Behind the rear cover of an electric furnace, a steel sheet 508 mm wide, 574 mm tall and 1.2 mm thick, live heater terminals end 19 mm from its inner face, 24.5 and 199.5 mm above the cover's mid-height. Two stiffeners across the inner face, 95 mm above and below mid-height, must keep a push from outside from bending the cover in toward them; a push of 196 N spread over the cover puts a third of it, 65 N, on each, over 486 mm between the cover's screws. The cabinet's side returns leave 460 mm of width for a stiffener, the air inside is warm and dry, and 120 are needed a year.

A thin cover needs bending stiffness here, in little depth. I bend an angle from the same 1.2 mm DC01 as the cover, so it can be resistance-welded to it and powder-coated with it.

The foot is 16 mm wide and gives the welds a flat seat. The other leg stands 12 mm in from the cover, which keeps it 7 mm short of the plane of the terminals' tips. The angle's second moment of area is about 400 mm⁴, against 190 × 1.2³ / 12 = 27 mm⁴ for the 190 mm strip of bare sheet that it supports.

Even with its 65 N all at mid-span, the angle alone would bend 65 × 486³ / (48 × 210,000 × 400) = 1.9 mm, a small part of the 19 mm. A flat strip welded to the cover would add far less stiffness for the same metal.

It is 450 mm long, so each end clears the side returns by 5 mm and the cover still seats flat.

The part in CadQuery (millimetres):

```python
"""Cover rib. An angle that keeps the rear cover from being pushed in toward the heater terminals.
z = 0 on the cover's inner face, and z points into the cabinet; y points down the cover, from the middle of the foot, which lies 95 above or below the cover's mid-height"""

import cadquery as cq

SKIN_T = 1.2
SKIN_R = 2
COVER_FOLD_L = 450
COVER_FOLD = 12
COVER_RIB_FOOT = 16

foot = COVER_RIB_FOOT / 2
rib = (
    cq.Workplane("YZ")
    .polyline(
        [
            (-foot, 0),
            (foot, 0),
            (foot, COVER_FOLD),
            (foot - SKIN_T, COVER_FOLD),
            (foot - SKIN_T, SKIN_T),
            (-foot, SKIN_T),
        ]
    )
    .close()
    .extrude(COVER_FOLD_L / 2, both=True)
    .edges(cq.selectors.NearestToPointSelector((0, foot - SKIN_T, SKIN_T)))
    .fillet(SKIN_R)
    .edges(cq.selectors.NearestToPointSelector((0, foot, 0)))
    .fillet(SKIN_R + SKIN_T)
)

result = rib
```
